Joins a robotic hand to its stand. Datum: stand axis, z = 0 on the stand's top ring, +y toward the palm side.
- Ring below: 60 × 47.6 mm oval. Eight M3 screws rise through it to z 8.5 at (±12.8, ±18.4) and (±24.5, ±8).
- Four stand bolts end at z 12.1, at (±16, ±10.2). On each, a 9 mm washer and a spring, together 1.35 high, lie under a locknut 5.5 across flats and 4 high. The bolts are turned from below, so these nuts must not turn.
- Hand frame above, underside at z 7.5: M3 threads at (±8.5, −13) and (±18, −3); pegs 3 mm across, 2.5 long, at (±10, −4).
- A servo's tail, 23 × 12.2, hangs down to z 5.2, centred on (−1.6, 6.5).
- Six leads pass near (0, −9); their plugs are 8 × 2.6.
- Tipping load 0.26 N m. 200 a year, indoors.

Many pockets from both faces and the rim, at 200 a year, suit powder-printed nylon: they cost nothing extra and need no tool.

The body follows the ring's oval and is 7.5 mm high. Eight pockets, 5.6 mm wide over a 3 mm floor, hold M3 locknuts for the ring's screws against turning.

Each stand bolt gets a 9.5 mm recess, 1.65 deep, for washer and spring. A hexagon pocket continues to 5.65 mm and holds the nut while the bolt is turned.

The frame's screws enter from below, with their heads in 6 mm counterbores 3.2 deep. Two 3.3 mm holes take the pegs.

The servo's tail drops into a well 24 × 13.2 × 3 mm, which leaves 0.7 mm below it. A 9 × 7 mm opening passes the plugs one at a time and then holds all six leads.

The model, in FreeCAD:

```python
"""Wrist flange."""

import math

import FreeCAD as App
import Part
from FreeCAD import Vector

GAP = 0.25  # round a stand bolt's washer
SEAT_PLAY = 0.3  # above a stand bolt's spring, and above its nut
LEAD_IN, SMALL_LEAD_IN = 0.4, 0.3
CLEAR = {2: 2.3, 3: 3.4}  # clearance holes by thread
COUNTERBORE = (6, 3.2)  # across and deep, for an M3 cap head
NUT = (5.5, 2.4)  # M3: across flats, high
LOCKNUT = {2: (4, 1.6, 2.2), 3: (*NUT, 4)}  # ISO 10511: across flats, height of the hexagon, and in all
NUT_PLAY = 0.1  # across the flats of a nut's pocket
WRIST_OVAL = (30, 25)  # half axes of the highest ring
WRIST_FLAT = 1.2  # taken off the front and back of the upper rings
STACK_BOLTS = [(sx * 16, sy * 10.2) for sx in (-1, 1) for sy in (-1, 1)]
LARGE_WASHER = (9, 3.2, 0.8)  # ISO 7093 M3
DISC_FITTED = 0.55
STACK_NUT_Z = LARGE_WASHER[2] + DISC_FITTED  # above the top ring
WRIST_BOLTS = [(sx * x, sy * y) for x, y in ((12.8, 18.4), (24.5, 8)) for sx in (-1, 1) for sy in (-1, 1)]
FLANGE_HEIGHT, FLANGE_FLOOR = 7.5, 3
FLANGE_HOLLOW = (22, 2.5)  # across and deep, underneath
SERVO_WELL = 3  # depth of the room for the swing servo's tail
FOOT_SCREWS = [(sx * x, y) for x, y in ((8.5, -13), (18, -3)) for sx in (-1, 1)]
FOOT_PEGS, PEG = [(-10, -4), (10, -4)], 3
CABLE_WAY_Y, CABLE_WAY = -9, (9, 7)
SERVO_LENGTH = 23
SERVO_WIDTH = 12.2
SERVO_MIDDLE = (SERVO_LENGTH - SERVO_WIDTH) / 2
SWING_SHAFT = (-7, 6.5)
Z = Vector(0, 0, 1)


def turned(point, flexion):
    """An (x, y) point turned clockwise about the origin, seen from above."""
    c, s = math.cos(math.radians(flexion)), math.sin(math.radians(flexion))
    return (point[0] * c + point[1] * s, point[1] * c - point[0] * s)


def heading(start, end):
    """Degrees from +y toward +x."""
    return math.degrees(math.atan2(end[0] - start[0], end[1] - start[1]))


def facing(point, way, seam):
    """The place whose z axis points that way, up or down, with its x axis at the seam's angle."""
    flip = App.Rotation(Vector(1, 0, 0), 180 if way.z < 0 else 0)
    return App.Placement(Vector(*point), App.Rotation(Z, seam) * flip)


def block(x, y, z):
    """A box between three pairs of limits."""
    return Part.makeBox(x[1] - x[0], y[1] - y[0], z[1] - z[0], Vector(x[0], y[0], z[0]))


def about(middle, size):
    return (middle - size / 2, middle + size / 2)


def bore(mouth, way, diameter, depth, seam=0):
    """A flat-bottomed hole from its mouth inward."""
    hole = Part.makeCylinder(diameter / 2, depth)
    hole.Placement = facing(mouth, way, seam)
    return hole


def flare(mouth, way, diameter, lead_in, seam=0):
    """A 45 degree lead-in at the mouth of a hole, running on into the hole."""
    cone = Part.makeCone(diameter / 2 + lead_in, diameter / 2 - lead_in, 2 * lead_in)
    cone.Placement = facing(mouth, way, seam)
    return cone


def hexagon(across):
    """Corners of a nut's pocket, the first on +x."""
    radius = (across + NUT_PLAY) / 2 / math.cos(math.radians(30))
    return [
        Vector(radius * math.cos(math.radians(a)), radius * math.sin(math.radians(a)), 0)
        for a in range(0, 360, 60)
    ]


def nut_slot(across, reach):
    """Outline of a slot that holds a hexagon by four flats, and runs out along +x."""
    half = (across + NUT_PLAY) / 2
    points = [Vector(reach, -half, 0), Vector(reach, half, 0)] + hexagon(across)[2:5]
    return Part.makePolygon(points + points[:1])


def tangent_hull(a, radius_a, b, radius_b):
    """Two circles and the web between their common tangents."""
    along = heading(a, b)
    spread = math.degrees(math.acos((radius_a - radius_b) / math.dist(a, b)))
    touching = ((a, radius_a, 1), (b, radius_b, 1), (b, radius_b, -1), (a, radius_a, -1))
    corners = [Vector(*c, 0) + Vector(*turned((0, r), along + s * spread), 0) for c, r, s in touching]
    far_b = Vector(*b, 0) + Vector(*turned((0, radius_b), along), 0)
    far_a = Vector(*a, 0) - Vector(*turned((0, radius_a), along), 0)
    return Part.Wire([
        Part.LineSegment(corners[0], corners[1]).toShape(),
        Part.Arc(corners[1], far_b, corners[2]).toShape(),
        Part.LineSegment(corners[2], corners[3]).toShape(),
        Part.Arc(corners[3], far_a, corners[0]).toShape(),
    ])


def slab(outline, span):
    """An outline in the XY plane, extruded between two heights."""
    face = Part.Face(outline)
    face.translate(Vector(0, 0, span[0]))
    return face.extrude(Vector(0, 0, span[1] - span[0]))


def oval(a, b):
    """An oval of four arcs with these half axes."""
    chord = math.hypot(a, b)
    cut = (chord - (a - b)) / 2
    side, front = a - cut * chord / a, (chord - cut) * chord / b - b
    length = math.hypot(side, front)
    x, y = side + side / length * (a - side), front / length * (a - side)
    edges = []
    for s in (1, -1):
        edges.append(Part.Arc(Vector(s * x, -s * y, 0), Vector(s * a, 0, 0), Vector(s * x, s * y, 0)).toShape())
        edges.append(Part.Arc(Vector(s * x, s * y, 0), Vector(0, s * b, 0), Vector(-s * x, s * y, 0)).toShape())
    return Part.Wire(edges)


def wrist_bolt_heading(x, y):
    """The nut pockets open square to the wrist's oval."""
    return math.degrees(math.atan2(y / WRIST_OVAL[1] ** 2, x / WRIST_OVAL[0] ** 2))


def cable_way():
    way = block(about(0, CABLE_WAY[0]), about(CABLE_WAY_Y, CABLE_WAY[1]), (0, FLANGE_HEIGHT))
    return way.makeFillet(1.5, [e for e in way.Edges if e.BoundBox.ZLength > FLANGE_HEIGHT / 2])


a, b = WRIST_OVAL
flange = slab(oval(a, b), (0, FLANGE_HEIGHT))
flange = flange.common(block(about(0, 3 * a), about(0, 2 * (b - WRIST_FLAT)), (0, FLANGE_HEIGHT)))

for x, y in WRIST_BOLTS:  # each pocket keeps an M3 locknut from turning
    angle = wrist_bolt_heading(x, y)
    pocket = slab(nut_slot(NUT[0], 2 * NUT[0]), (FLANGE_FLOOR, FLANGE_HEIGHT))
    pocket = pocket.transformed(App.Placement(Vector(x, y, 0), App.Rotation(Z, angle)).toMatrix())
    flange = flange.cut(pocket)
    flange = flange.cut(flare((x, y, FLANGE_HEIGHT), -Z, NUT[0] + NUT_PLAY, LEAD_IN, angle))
    flange = flange.cut(bore((x, y, 0), Z, CLEAR[3], FLANGE_HEIGHT))

for x, y in STACK_BOLTS:  # pockets for the stack bolts' ISO 10511 M3 nuts
    corners = hexagon(NUT[0])
    pocket = slab(Part.makePolygon(corners + corners[:1]), (0, STACK_NUT_Z + LOCKNUT[3][2] + SEAT_PLAY))
    flange = flange.cut(pocket.translated(Vector(x, y, 0)))

recess = STACK_NUT_Z + SEAT_PLAY
for x, y in STACK_BOLTS:  # washer and disc spring lie in a recess, where the top ring shuts them in
    inward = 180 if x > 0 else 0
    across = LARGE_WASHER[0] + 2 * GAP
    flange = flange.cut(bore((x, y, 0), Z, across, recess, inward))
    flange = flange.cut(flare((x, y, 0), Z, across, SMALL_LEAD_IN, inward))
    flange = flange.cut(flare((x, y, recess), Z, NUT[0] + NUT_PLAY, SMALL_LEAD_IN, inward))
    flange = flange.cut(bore((x, y, 0), Z, CLEAR[3], FLANGE_HEIGHT))

for x, y in FOOT_SCREWS:  # counterbored for ISO 4762 M3, and open to the nearest recess
    flange = flange.cut(bore((x, y, 0), Z, *COUNTERBORE))
    flange = flange.cut(bore((x, y, 0), Z, CLEAR[3], FLANGE_HEIGHT))
    nearest = min(STACK_BOLTS, key=lambda bolt: math.dist(bolt, (x, y)))
    flange = flange.cut(slab(tangent_hull((x, y), NUT[0] / 2, nearest, NUT[0] / 2), (0, recess)))

for x, y in FOOT_PEGS:
    flange = flange.cut(bore((x, y, FLANGE_HEIGHT), -Z, PEG + 0.3, PEG))
    flange = flange.cut(flare((x, y, FLANGE_HEIGHT), -Z, PEG + 0.3, LEAD_IN))

flange = flange.cut(bore((0, 0, 0), Z, *FLANGE_HOLLOW, seam=-90))
flange = flange.cut(cable_way())
well_x = about(SWING_SHAFT[0] + SERVO_MIDDLE, SERVO_LENGTH + 1)
well_y = about(SWING_SHAFT[1], SERVO_WIDTH + 1)
flange = flange.cut(block(well_x, well_y, (FLANGE_HEIGHT - SERVO_WELL, FLANGE_HEIGHT)))

result = flange.removeSplitter()
Part.show(result)
```
